Before a robot gets its gripper, it is shown at work with a dummy tool of 1 to 1.4 kg. The dummy hangs on the shaft's lower end, Ø16 h7 and 25 mm long, below a Ø37 collar. A flat 1 mm deep runs from 7 to 21 mm below the collar. The shaft lifts at 1,800 mm/s and spins at 3,000°/s, with people watching, so the dummy must be balanced, free of sharp corners and unable to fly off. Its inertia must stay under 0.06 kg m². Each robot gets one: 1,500 a year.

Balance asks for a round body, so I turn it from 6061-T6 bar: Ø78 × 100 mm, about 450 cm³ and 1.2 kg. Steel would be smaller, but a visible tool-sized body shows the motion better. Its inertia is ½ × 1.2 × 0.039² = 0.0009 kg m², far below the limit.

Both ends taper to Ø56 over 8.5 mm, which removes the corners that could strike a hand. The bore is reamed to Ø16 and 27 mm deep, so the shaft's end never bottoms and the top can lie against the collar.

An M6 set screw presses on the middle of the flat, 14 mm below the top. If it slips, its point meets the end of the flat, so the load can't slide off. That holds only while the screw stays tight: one turn back is 1 mm, the flat's whole depth, so the screw goes in with thread lock. A thread through the whole wall would be needlessly long; an Ø8 access hole leads in to 19 mm from the axis, and the thread starts there.

CAD program (build123d, mm):

```python
"""Demonstration load."""

import math
from typing import NamedTuple
from build123d import *

UP = (0, 0, 1)
DOWN = (0, 0, -1)
REAR = (0, 1, 0)
CUT = Mode.SUBTRACT
PITCH = {3: 0.5, 4: 0.7, 5: 0.8, 6: 1, 8: 1.25, 10: 1, 12: 1, 16: 1, 17: 1, 22: 1, 25: 1.5}
LEAD_IN = 0.5


class Holes(NamedTuple):
    """Like holes: their mouths, the way in, and whether they are drilled, reamed or tapped."""

    at: list
    way: tuple
    d: float
    depth: float
    kind: str = "drill"
    through: bool = True

    @property
    def drill(self):
        return {"tap": self.d - PITCH.get(self.d, 0), "ream": round(self.d - 0.2, 1)}.get(self.kind, self.d)

    @property
    def drilled(self):
        return self.depth + {"tap": 3 * PITCH.get(self.d, 0), "ream": 1}.get(self.kind, 0)


def lean(height, degrees):
    return height * math.tan(math.radians(degrees))


TOOL_D = 16
TOOL_L = 25
LOAD_D, LOAD_H, LOAD_END, LOAD_CHAMFER = 78, 100, 56, 8.5
LOAD_SCREW_Z, LOAD_SCREW_R = -14, 19


def outline(points, plane=Plane.XZ):
    with BuildSketch(plane) as sketch:
        Polygon(*points, align=None)
    return sketch.sketch


def spin(profile, at=(0, 0), mode=Mode.ADD):
    """Revolves (radius, height) points about an upright axis."""
    revolve(outline(profile, Plane.XZ.shift_origin((at[0], 0, 0)).offset(-at[1])), Axis((at[0], at[1], 0), UP), mode=mode)


def drill(*patterns):
    """Cuts holes. A blind one ends in the drill's point."""
    for holes in patterns:
        r, core = holes.d / 2, holes.drill / 2
        end = [(core, holes.depth), (core, holes.drilled), (0, holes.drilled + lean(core, 31))] if core < r else [(0, holes.depth + lean(r, 31))]
        with BuildPart(mode=Mode.PRIVATE) as tool:
            spin([(0, 0), (r, 0), (r, holes.depth), *([(0, holes.depth)] if holes.through else end)])
        with Locations(*[Plane(p, z_dir=holes.way).location for p in holes.at]):
            add(tool.part, mode=CUT)


def bore(d, mouth, floor, at=(0, 0)):
    """A fitted bore with its lead-in."""
    way = math.copysign(LEAD_IN, floor - mouth)
    spin([(0, mouth), (d / 2 + LEAD_IN, mouth), (d / 2, mouth + way), (d / 2, floor), (0, floor)], at, CUT)


LOAD_OUTSIDE = [(LOAD_END / 2, 0), (LOAD_D / 2, -LOAD_CHAMFER), (LOAD_D / 2, LOAD_CHAMFER - LOAD_H), (LOAD_END / 2, -LOAD_H)]
LOAD_BORE = Holes([(0, 0, 0)], DOWN, TOOL_D, TOOL_L + 2, "ream", False)
LOAD_ACCESS = Holes([(0, -LOAD_D / 2, LOAD_SCREW_Z)], REAR, 8, LOAD_D / 2 - LOAD_SCREW_R, through=False)
LOAD_TAP = Holes([(0, -LOAD_SCREW_R, LOAD_SCREW_Z)], REAR, 6, LOAD_SCREW_R - TOOL_D / 2 + 1, "tap")

with BuildPart() as part:
    spin([(0, 0), *LOAD_OUTSIDE, (0, -LOAD_H)])
    drill(LOAD_BORE, LOAD_ACCESS, LOAD_TAP)
    bore(TOOL_D, 0, -TOOL_L)

result = part.part
```
